A robot's electrical console needs a rear wall that separates it from the lift behind. The datum is the middle of its lower edge, on the deck.

The console's shell is 436 mm wide inside, and its roof leaves 978 mm of height. The wall joins shell, roof and floor, and helps to keep them square.

Two thin sensor cables cross it. One runs to a switch 55 mm above the deck, the other to a switch at 933 mm. A 120 mm fan blows cooling air into the console, and part of that air should leave through the lift's space.

The brake release pendant, 70 x 150 mm and 0.5 kg, must hang on this wall without a hook: its back carries an 80 N magnet, 150 mm to one side at 335 mm height. 100 a year.

The magnet asks for steel, and so do the welds to shell, roof and floor. I use 2 mm DC01 sheet, laser cut to 436 x 978 mm. It stays flat, with no bends: once welded round its edge, it braces the console like a bulkhead.

All 100 holes share one size, 10 mm:
- Two lie on the centreline, at 255 and 735 mm, for the sensor cables. One is in the lower half and one in the upper, toward its switch. They take rubber grommets with a 6 mm bore, so the sheet can't cut the cables.
- The other 98 are for the air, in two fields of 7 x 7, 14 mm apart. The fields' middles lie at 495 mm, 110 mm to each side. Together they open 7,700 mm².

The pendant covers the wall from 260 to 410 mm high and from 115 to 185 mm to the side. The air holes start at 448 mm, so all holes stay clear of it, and the magnet has solid sheet behind it.

The lift sets the size of the holes: its carriage runs 114 mm behind the wall, and the console's door opens by hand and doesn't stop it. Four holes of 70 mm would serve cables and air as well, but a hand fits through each. A 10 mm hole lets in no more than a finger, and ISO 13857 asks for 20 mm of distance behind it.

The model, in build123d:

```python
"""Console back. It lies flat, with y up from the deck; BACK_HOLES gives heights from the floor, 305 mm lower."""

from build123d import *

BEAM_H = 100
BEAM_Z = 100
DECK_H = 100
DECK_T = 5
DECK_Z = BEAM_Z + BEAM_H + DECK_H + DECK_T
SHEET = 2
CAB_W = 440
CAB_TOP = 1285
BACK_HOLES, BACK_HOLE_D = [(0, 560), (0, 1040)], 10  # for cables; too small for a hand, as the lift runs behind
AIR_STEPS = [14 * k for k in range(-3, 4)]
BACK_HOLES += [(s * 110 + a, 800 + b) for s in (-1, 1) for a in AIR_STEPS for b in AIR_STEPS]  # two fields for cooling air
DOWN = (Align.CENTER, Align.CENTER, Align.MAX)
CUT = Mode.SUBTRACT


def drill(places, d, depth):
    with Locations(*places):
        Cylinder(d / 2, depth, align=DOWN, mode=CUT)


def slab(w, h, z0, z1, r=2, at=((0, 0),), mode=Mode.ADD):
    """A rounded rectangle at each of the places, from z0 to z1."""
    with BuildSketch(Plane.XY.offset(z0)) as plan:
        with Locations(*at):
            RectangleRounded(w, h, r)
    extrude(plan.sketch, z1 - z0, dir=(0, 0, 1), mode=mode)


CAB_H = CAB_TOP - DECK_Z

with BuildPart() as back:
    slab(CAB_W - 2 * SHEET, CAB_H - SHEET, 0, SHEET, 1, [(0, (CAB_H - SHEET) / 2)])
    drill([Pos(y, z - DECK_Z, SHEET) for y, z in BACK_HOLES], BACK_HOLE_D, SHEET)

result = back.part
```
